A robot's floor track needs a 2,310 mm long member under each guide rail of its end sections, 600 a year, one design for left, right and both ends. Measured from the rail's centreline and the floor, the 45 mm wide rail sits at 40 mm height on M12 screws every 105 mm, and beside the left rail only, a 29 mm rack has its back 49 mm inward and M8 screws every 210 mm, 59 mm inward; four cross ties, 30 mm high and 5 mm off the floor, are welded on 75 mm inward, the outermost 105 mm from the ends, and cover ribs 55 mm outward. It is levelled, held by an M16 floor anchor at each tie and grouted underneath, butts the next section at one end, carries a 210 mm long end stop at the other, and bears 20 kN from a rail block and 15.5 kN along the rack.

The rail and rack must stay parallel to each other, so one piece seats both. I use S235 flat bar: it welds well and needs only sawing before it joins its section. Welding bends it, so all seats are machined after stress relief.

Facing leaves a land 26.5 mm wide and 5 mm high. The rail is pushed against one side of it and the rack against the other. The bar around it is 130 mm wide and 35 mm thick, which takes M12 threads 22 mm deep. Its underside stays 5 mm off the floor for a plate under each anchor, and grout must fill the rest before the track is loaded: midway between anchors 700 mm apart, 20 kN would bend the bar alone by at least 0.3 mm.

The anchors stand 36 mm outward in counterbores 17 mm deep, each beside an M16 levelling thread. The counterbores are 26 mm wide, for socket-head screws in internally threaded anchors; a stud anchor's hexagon nut, 27 mm across its corners, does not go in. Both ends have a 16 mm dowel hole and a side thread for a splice, and another dowel hole for the end stop, which uses the rail's own threads. But for one M6 thread for an earth lead, and the levelling threads, which all lie to the same side of their anchors, both ends are alike, so one part serves all four places.

CAD program (CadQuery, mm):

```python
"""End bed."""

import cadquery as cq


def grid(us, vs):
    return [(u, v) for u in us for v in vs]


def both(value, about=0):
    return (about - value, about + value)


def row(pitch, count, about=0):
    return [about + pitch * (k - (count - 1) / 2) for k in range(count)]


PITCH = {6: 1, 8: 1.25, 12: 1.75}
CLEAR = {16: 17.5}
SINK = {16: 26}
LARGE_DOWEL = (16, 40)
TRACK_PINION_MODULE = 3
LONG, BAYS = 2310, 3
TIE_IN = 105
RAIL_X = 355
BED_X, BED_HIGH = (-75, 55), 40  # from the rail's centre, outward
SOLE = (100, 100, 5)  # a plate under each anchor and its levelling screw
LAND_HIGH = 5  # rail and rack are pushed against the two sides of a land
RAIL = (45, 38, 2730)  # size 45 profile rail: wide, high, long; two are butted on each side
RAIL_PITCH = 105
RACK = (29, 29, 488)  # wide, high, teeth
RACK_X = -280  # the pitch line
RACK_BOLT = 16
RACK_PITCH = 2 * RAIL_PITCH
LAND_X = (RACK[0] - TRACK_PINION_MODULE - RACK_X - RAIL_X, -RAIL[0] / 2)
BED_TOP = cq.Workplane("XY", origin=(0, 0, BED_HIGH))
ANCHOR_X, ANCHOR_SINK = 36, 17  # for M16 floor anchors, which the site supplies to suit its concrete
LEVELLER, LEVELLER_OFF = (16, 30), 35  # a set screw beside each anchor
BED_SIDE, BED_MID = cq.Workplane("YZ", origin=(BED_X[1], 0, 0)), 22
SPLICE_IN = 22
BED_EARTH = (-62, LONG / 2 - 40)  # the track's own earth
STOP = (44, 2 * RAIL_PITCH, 165)  # the end stop: wide, long, high


def block(xs, ys, zs):
    size = (xs[1] - xs[0], ys[1] - ys[0], zs[1] - zs[0])
    return cq.Workplane("XY", origin=(xs[0], ys[0], zs[0])).box(*size, centered=False)


def tap(part, level, points, thread, depth):
    """Cuts tapped holes. A thread's core hole runs three pitches deeper."""
    pitch = PITCH[thread]
    return part.copyWorkplane(level).pushPoints(points).cboreHole(thread - pitch, thread, depth, depth + 3 * pitch)


def dowel_holes(part, level, points, dowel):
    return part.copyWorkplane(level).pushPoints(points).hole(dowel[0], dowel[1] / 2 + 1)


anchors = grid([ANCHOR_X], row((LONG - 2 * TIE_IN) / BAYS, BAYS + 1))
levellers = [(x, y + LEVELLER_OFF) for x, y in anchors]

bed = block(BED_X, both(LONG / 2), (SOLE[2], BED_HIGH))
bed = bed.union(block(LAND_X, both(LONG / 2), (BED_HIGH, BED_HIGH + LAND_HIGH)))

bed = tap(bed, BED_TOP, grid([0], row(RAIL_PITCH, LONG // RAIL_PITCH)), 12, 22)
bed = tap(bed, BED_TOP, grid([RACK_BOLT - RACK_X - RAIL_X], row(RACK_PITCH, LONG // RACK_PITCH)), 8, 18)
bed = bed.copyWorkplane(BED_TOP).pushPoints(anchors).cboreHole(CLEAR[16], SINK[16], ANCHOR_SINK)
bed = bed.copyWorkplane(BED_TOP).pushPoints(levellers).hole(LEVELLER[0])
bed = tap(bed, BED_SIDE, grid(both(LONG / 2 - SPLICE_IN), [BED_MID]), 12, 16)
for plane, y in zip(("XZ", "ZX"), both(LONG / 2)):
    bed = dowel_holes(bed, cq.Workplane(plane, origin=(0, y, BED_MID)), [(0, 0)], LARGE_DOWEL)
bed = tap(bed, BED_TOP, [BED_EARTH], 6, 13)
bed = dowel_holes(bed, BED_TOP, grid([0], both(LONG / 2 - STOP[1] / 2)), LARGE_DOWEL)

result = bed
```
